We need a track wheel for the trolleys of a hand-pushed overhead manipulator: 24 per machine, 1,440 a year.

It runs inside an aluminium rail, on a flat track. The roof is 66 mm above the track. Measured from the rail's centre plane, the wheel has the room from 13 to 39 mm. It turns on a sealed 6201 ball bearing (12 × 32 × 10 mm), which sits 18 to 28 mm from that plane; the axle holds the inner ring.

Each trolley has three pairs in a row. The middle pair's axle is raised, so that it runs under the roof when the trolley is lifted, and must otherwise stay off the track. You may set the axle heights to suit the wheel. Worst load is 1.5 kN on one wheel, at walking pace, indoors and in dust. It should run quietly and not mark the track.

Steel on aluminium would mark the track, so the wheel is PA6, turned from bar.

At 60 mm across it leaves 6 mm under the roof. That allows the middle axle to stand 5 mm higher than the others and still keep 1 mm of play, so the middle wheels touch only when the trolley lifts.

The wheel is 20 mm wide, from 13 to 33 mm, which puts its middle at 23 mm, in line with the bearing's. The load therefore does not tip the bearing. Chamfers of 1.5 mm leave a 17 mm tread.

The bearing goes in from the outer side against a 5 mm thick lip of 27 mm bore. Its seat is 31.91 mm, a light press on the 32 mm ring. A bead of 31.4 mm behind it snaps over the ring and holds it without a circlip. The mouth flares to 34 mm to lead the bearing in.

CAD program (build123d, mm):

```python
"""Wheel. z = 0 on its inner face, 13 mm from the rail's centre plane; z points outward, to the side where the bearing goes in."""

import math
from build123d import *

DRILL_POINT = 118
WHEEL_D = 60
WHEEL_W = 20
WHEEL_LIP = 5
BEAD = 0.3  # the bearing snaps in behind a bead, which stands in this far over the ring's edge
WHEEL = [(27, 0), (WHEEL_D, 0, 1.5), (WHEEL_D, WHEEL_W, 1.5), (34, WHEEL_W), (32 - 2 * BEAD, WHEEL_LIP + 11), (32 - 2 * BEAD, WHEEL_LIP + 10.1), (31.91, WHEEL_LIP + 10.1), (31.91, WHEEL_LIP), (27, WHEEL_LIP)]


def half_section(profile):
    with BuildSketch(Plane.XZ) as section:
        Polygon(*[(d / 2, z) for d, z, *_ in profile], align=None)
        for d, z, *edge in profile:
            if edge:
                corner = section.vertices().sort_by_distance((d / 2, z, 0))[0]
                chamfer(corner, edge[0]) if edge[0] > 0 else fillet(corner, -edge[0])
    return section.sketch


def drill(holes):
    """Drilled, reamed, tapped, counterbored and countersunk holes; threads at their major diameter."""
    for h in holes:
        r, deep = h.get("ream", h["d"]) / 2, h["depth"]
        point = r / math.tan(math.radians(DRILL_POINT / 2)) if h["d"] <= 26 else 0
        wall = [(h["tap"] / 2, -1), (h["tap"] / 2, h["tap_depth"]), (r, h["tap_depth"])] if "tap" in h else [(r, -1)]
        if "counterbore" in h:
            wall = [(h["counterbore"] / 2, -1), (h["counterbore"] / 2, h["counterbore_depth"]), (r, h["counterbore_depth"])]
        if "countersink" in h:
            wall = [(h["countersink"] / 2 + 1, -1), (r, h["countersink"] / 2 - r)]
        with BuildPart(mode=Mode.PRIVATE) as tool:
            revolve(half_section([(2 * a, z) for a, z in [(0, -1), *wall, (r, deep), (0, deep + point)]]), Axis.Z)
        add(on(h["at"], h["along"]) * tool.part, mode=Mode.SUBTRACT)


def on(point, axis, x=None):
    return Location(Plane(point, x_dir=x, z_dir=axis))


profile = WHEEL
holes = ()

with BuildPart() as piece:
    revolve(half_section(profile), Axis.Z)
    drill(holes)

result = piece.part
```
